This is the fixed body of a spin coater's upright 8,000 rpm spindle. Heights are in mm from the underside of the plate it hangs from.

- Plate: 10 thick, 30 hole, four 4.5 holes on a 58 circle.
- Stator: 50 across, from -35 to -15, coils up to -9. Its 7 mm lead leaves sideways at -41.
- Upper bearing: 22 × 7, from 6 to 13, with a wave washer in a 1.2 gap above.
- Lower bearing's cap: meets the body at -50 with a 49.97 spigot, 4 long, and four 4.5 holes on a 58 circle. It pulls down with 70 N at most.
- Shaft: 8 across. A 12 mm V-ring on it wipes a face at 18.5.
- Chuck: 15 mm hub down to 22; skirt 35 inside, from 41 to its ceiling at 42.8.
- Photoresist, isopropanol or water that gets under the chuck must run into a pan, floor at 11.5.
- Seals round the body, both for 30 across: an O-ring in the upper edge of the plate's hole, under the pan, at 9, and a rubber collar in the bowl from 34 to 38.5.
- 120 a year.

Both bearings and the motor have to share one axis, so a single turned piece aligns them. The 50 mm stator bore and the 22 mm bearing seat both open downward and can be cut in one clamping. The cap's spigot enters the same 50 mm bore.

The body is 68 mm across, which gives room for M4 threads on the 58 mm circle at both ends. An 8 mm notch lets the motor's lead out.

Above the plate, a 29.95 mm nose rises 1 mm into the chuck's skirt and stays 0.8 mm below its ceiling. Liquid that still gets in lands in a 20 mm well round the hub. Four 5 mm weep holes reach 2 mm below the well's floor, so it drains, and they open 5 mm above the pan's floor. The V-ring wipes the well's floor round a 9 mm hole, which clears the shaft by 0.5 mm.

Aluminium 6061 is easy to turn, mill and drill. It is hard-anodised, 30 µm, because the nose gets wet. Half of that coat grows outward and would close the bores by 0.03 mm. Their H7 tolerance is only 0.021 mm on the bearing seat and 0.025 mm on the stator bore, so the bearing would jam. Both bores and the M4 threads must be masked before anodising.

The part in FreeCAD (millimetres):

```python
"""Spindle housing. Holds stator and upper bearing. Its nose rises through pan and bowl into the chuck's skirt; the well in it weeps into the pan.
z = 0 is the body's lower end, 50 below the underside of the plate."""

import FreeCAD as App
import Part
from FreeCAD import Vector

UP = Vector(0, 0, 1)
DOWN = Vector(0, 0, -1)
RIGHT = Vector(1, 0, 0)
G18 = 9.73  # ISO 228 G1/8
PITCH = {2: 0.4, 3: 0.5, 4: 0.7, 5: 0.8, G18: 0.907, 12: 1.5, 36: 1.5}
TAP_DRILL = {2: 1.6, 3: 2.5, 4: 3.3, 5: 4.2, G18: 8.8, 36: 34.5}
DRILL_POINT = 0.3  # height of a 118 degree point, in diameters
BREAK, LEAD_IN = 0.3, 0.5  # chamfers on free edges and on fits
FOOT_H = 15
SHEET = 1.5
CHASSIS_T = 2
FLOOR_Z = FOOT_H + CHASSIS_T
BEARING_BORE, BEARING_D, BEARING_W = 8, 22, 7  # 608
STATOR_D = 50
STACK = 20
END_TURNS = 6
BODY_D, BODY_L, PILOT_D, BOLT_CIRCLE, BODY_THREAD, MOTOR_ROOM = 68, 50, 30, 58, 10, 43
LEAD_ANGLE, LEAD_NOTCH, SHAFT_GAP = 115, 8, 0.5
NOSE_TOP, WELL_D, WELL_Z, WEEP_D, WEEP_Z, WEEP_DEPTH = 199, 20, 175.5, 5, 176, 6.5
PRELOAD_GAP = 1.2
PILLAR_L = 138.5
STATOR_RISE = 15
UPPER_BEARING_RISE = 56
BRACE_Z = FLOOR_Z + PILLAR_L
PLATE_Z = BRACE_Z + SHEET
BODY_Z = PLATE_Z - BODY_L
STATOR_Z = BODY_Z + STATOR_RISE
LEAD_Z = STATOR_Z - END_TURNS
UPPER_BEARING_Z = BODY_Z + UPPER_BEARING_RISE
BODY_H = NOSE_TOP - BODY_Z


def turn(v, angle):
    return App.Rotation(UP, angle).multVec(v)


def bolt_circle(z, start, out):
    return [(turn(Vector(BOLT_CIRCLE / 2, 0, z), a), out) for a in range(start, 360, 90)]


# Each hole's place is its mouth and the direction out of it
WEEP_HOLES = [(turn(Vector(PILOT_D / 2, 0, WEEP_Z - BODY_Z), a), turn(RIGHT, a)) for a in range(45, 360, 90)]


def holes(places, d, depth):
    return [Part.makeCylinder(d / 2, depth, mouth, out * -1) for mouth, out in places]


def drill_depth(d, thread_depth):
    return thread_depth + round(3 * PITCH[d])


def drilled_holes(places, d, depth):
    points = [Part.makeCone(d / 2, 0, DRILL_POINT * d, mouth - out * depth, out * -1) for mouth, out in places]
    return holes(places, d, depth) + points


def tapped_holes(places, d, depth):
    return drilled_holes(places, TAP_DRILL[d], drill_depth(d, depth)) + holes(places, d, depth)


def turned(*outline):
    """Revolves an outline of (diameter, height) about z."""
    points = [Vector(d / 2, 0, z) for d, z in outline]
    half = Part.Face(Part.makePolygon(points + points[:1]))
    return half.revolve(Vector(0, 0, 0), UP, 360)


stator, bearing, well = STATOR_Z + STACK - BODY_Z, UPPER_BEARING_Z - BODY_Z, WELL_Z - BODY_Z
shoulder, pilot, neck, way_in = bearing + BEARING_W + PRELOAD_GAP, PILOT_D - 0.05, BEARING_BORE + 2 * SHAFT_GAP, BEARING_D + 2 * LEAD_IN
housing = turned(
    (STATOR_D + 2 * LEAD_IN, 0), (BODY_D - 2 * BREAK, 0), (BODY_D, BREAK), (BODY_D, BODY_L - BREAK), (BODY_D - 2 * BREAK, BODY_L),
    (pilot, BODY_L), (pilot, BODY_H - 3 * LEAD_IN), (pilot - 2 * LEAD_IN, BODY_H),
    (WELL_D + 2 * BREAK, BODY_H), (WELL_D, BODY_H - BREAK), (WELL_D, well), (neck, well),
    (neck, shoulder), (BEARING_D, shoulder), (BEARING_D, bearing - 1 + LEAD_IN), (way_in, bearing - 1), (way_in, MOTOR_ROOM),  # bearing seat, H7
    (STATOR_D - 2, MOTOR_ROOM), (STATOR_D - 2, stator), (STATOR_D, stator), (STATOR_D, LEAD_IN))  # stator bore, H7
housing = housing.cut(drilled_holes(WEEP_HOLES, WEEP_D, WEEP_DEPTH))

notch_depth = (BODY_D - STATOR_D) / 2 + 1
notch_h = 2 * (LEAD_Z - BODY_Z) + LEAD_NOTCH
notch = Part.makeBox(notch_depth, LEAD_NOTCH, notch_h, Vector(BODY_D / 2 - notch_depth, -LEAD_NOTCH / 2, -notch_h / 2))
housing = housing.cut(notch.rotated(Vector(0, 0, 0), UP, LEAD_ANGLE))

housing = housing.cut(tapped_holes(bolt_circle(BODY_L, 0, UP) + bolt_circle(0, 0, DOWN), 4, BODY_THREAD))

result = housing
Part.show(result)
```
